Cutting height on this mower is set by turning a ring round a threaded motor cup. Design the ring. Datum: cup axis and the top of the fixed drum on which the ring turns, in mm.

- Cup: 84 core, 89.2 over the crests, right-hand thread with a lead of 7; threads 3.2 wide at half depth, flanks 20°. On two opposite sides the thread is interrupted, over about 39° at half depth and 48° at the crests.
- Drum: upper end 91.4 inside, 96.6 outside.
- Pinion: module 1.5, 18 teeth, 73.5 from the axis, teeth from z 2 to z 10.
- Bracket above: a sleeve, 89.8 bore and about 96 outside, ends at z 12.3 and keeps the ring down.

The ring lifts 50 N, or 100 N against a stop, at up to 25 rpm, a few times a week. It is greased once and sits in a dry room. 60,000 rings are needed each year.

Gear and nut in one piece save a joint. Acetal slides well on drum and cup and moulds to accurate teeth.

With the pinion 73.5 mm away, module 1.5 gives 80 teeth: 1.5 × (80 + 18) / 2 = 73.5. The toothed rim is 8 mm wide and a thin web joins it to the hub. A skirt reaches 3 mm down over the drum and centres the ring.

The hub is 12 mm high, which leaves 0.3 mm of end play under the bracket. Inside it are three lengths of thread, 70° each, in place of a full turn. Each is longer than the gaps in the cup's thread, so they always hold the cup level at three points, and the two halves of the mould can meet within each length, so no core has to unscrew. Together they are 159 mm long and 3.3 mm wide. Where the gaps take most, 122 mm of that still bear on the cup's thread, so 100 N shear them with only 0.25 MPa.

The moulding gate sits on a small pip on the web, outside the bracket's sleeve, where its rest cannot rub.

The part in CadQuery (millimetres):

```python
"""Height ring. A spur gear that is the nut of the cup's thread. Thread, skirt and both thrust faces are greased for life with PTFE grease when it is fitted.
Here z counts up from the ground; the drum's top, which is the brief's datum, lies at z = 167."""

import math
import cadquery as cq

DRAFT = 1
CUP_R = 42
LEAD = 7
THREAD_DEPTH = 2.6
THREAD_W = 3.2
FLANK = 20
THREAD_START = 156
DRUM_TOP = 167
RING_H = 12
MODULE = 1.5
RING_TEETH = 80
GEAR_LOW = 169
GEAR_W = 8


def lean(height, angle=DRAFT):
    return abs(height) * math.tan(math.radians(angle))


def post(x, y, tip, root, d):
    """An upright round boss, d across at its tip and thicker toward its root."""
    return cq.Solid.makeCone(d / 2 + lean(tip - root), d / 2, tip - root, cq.Vector(x, y, root))


def polar(r, angle):
    return r * math.cos(math.radians(angle)), r * math.sin(math.radians(angle))


def turned(profile):
    """A profile (r, z), revolved about z."""
    return cq.Workplane("XZ").polyline(profile).close().revolve(360, (0, 0, 0), (0, 1, 0))


def curve_through(a, b, c, d):
    """A cubic through four evenly spaced points."""
    return cq.Edge.makeBezier([a, (b * 18 - a * 5 - c * 9 + d * 2) * (1 / 6), (c * 18 - d * 5 - b * 9 + a * 2) * (1 / 6), d])


def thread_piece(start, sweep, z, root, crest, width):
    """A length of right-handed thread from the angle start, at height z there; width is taken at half depth."""
    middle, slope, sections = CUP_R + THREAD_DEPTH / 2, math.tan(math.radians(FLANK)), []
    count = 3 * math.ceil(sweep / 30)
    for k in range(count + 1):
        angle, height = start + sweep * k / count, z + LEAD * sweep * k / count / 360
        sections.append([cq.Vector(*polar(r, angle), height + s * (width / 2 + slope * (r - middle)))
                         for r, s in ((root, -1), (crest, -1), (crest, 1), (root, 1))])
    faces = [cq.Face.makeFromWires(cq.Wire.makePolygon(sections[k], close=True)) for k in (0, -1)]
    for k in range(0, count, 3):
        rails = [curve_through(*points) for points in zip(*sections[k:k + 4])]
        faces += [cq.Face.makeRuledSurface(rails[i - 1], rails[i]) for i in range(4)]
    return cq.Solid.makeSolid(cq.Shell.makeShell(faces))


def gear(teeth, bore_r, phase=0, backlash=0.3):
    """Involute teeth of 20 degrees; one stands at the angle phase."""
    pitch = MODULE * teeth / 2
    base, tip, root = pitch * math.cos(math.radians(20)), pitch + MODULE, pitch - 1.25 * MODULE

    def involute(r):
        a = math.acos(base / r)
        return math.tan(a) - a

    def half(r):
        return math.degrees((math.pi * MODULE / 2 - backlash / 2) / 2 / pitch + involute(pitch) - involute(r))

    radii = [root, (root + tip) / 2, tip]
    profile = cq.Workplane("XY", origin=(0, 0, GEAR_LOW)).circle(bore_r)
    for k in range(teeth):
        at = phase + 360 * k / teeth
        up, down = [polar(r, at - half(r)) for r in radii], [polar(r, at + half(r)) for r in radii[::-1]]
        profile = profile.lineTo(*up[0]) if k else profile.moveTo(*up[0])
        profile = profile.threePointArc(up[1], up[2]).lineTo(*down[0]).threePointArc(down[1], down[2])
    return profile.close().extrude(GEAR_W)


LUG_SWEEP = 70
RING_BORE = CUP_R + THREAD_DEPTH + 0.25
RING_GATE_R, RING_GATE_D = 52, 3  # a pip on the web takes the gate, clear of the thrust faces


def ring_lugs():
    """Start angle and height of the three lengths of thread in the ring; each lies in the middle of the cup's groove."""
    groove = THREAD_START + LEAD / 2
    heights = [(angle, groove + LEAD * angle / 360) for angle in (-LUG_SWEEP / 2 + 120 * k for k in range(3))]
    return [(angle, z + LEAD * math.ceil((DRUM_TOP + 2.3 - z) / LEAD)) for angle, z in heights]


web, skirt, rim = GEAR_LOW + 2.5, CUP_R + THREAD_DEPTH + 4.05, MODULE * RING_TEETH / 2 - 4.4
top = DRUM_TOP + RING_H
ring = gear(RING_TEETH, rim + 0.2, 90)
ring = ring.union(turned([(RING_BORE, DRUM_TOP), (skirt - 1.4, DRUM_TOP), (skirt - 1.3, web - 1), (skirt, web - 1), (skirt, DRUM_TOP - 3), (skirt + 1.8, DRUM_TOP - 3), (skirt + 2, web),
                          (rim + 0.5, web), (rim + 0.5, web + 2.6), (RING_BORE + 2.6, web + 2.6), (RING_BORE + 2.5, top), (RING_BORE, top)]))
for angle, z in ring_lugs():
    ring = ring.union(thread_piece(angle, LUG_SWEEP, z, RING_BORE + 0.3, CUP_R + 0.3, LEAD - THREAD_W - 0.5))
ring = ring.union(post(RING_GATE_R, 0, top, web + 1, RING_GATE_D))

result = ring
```
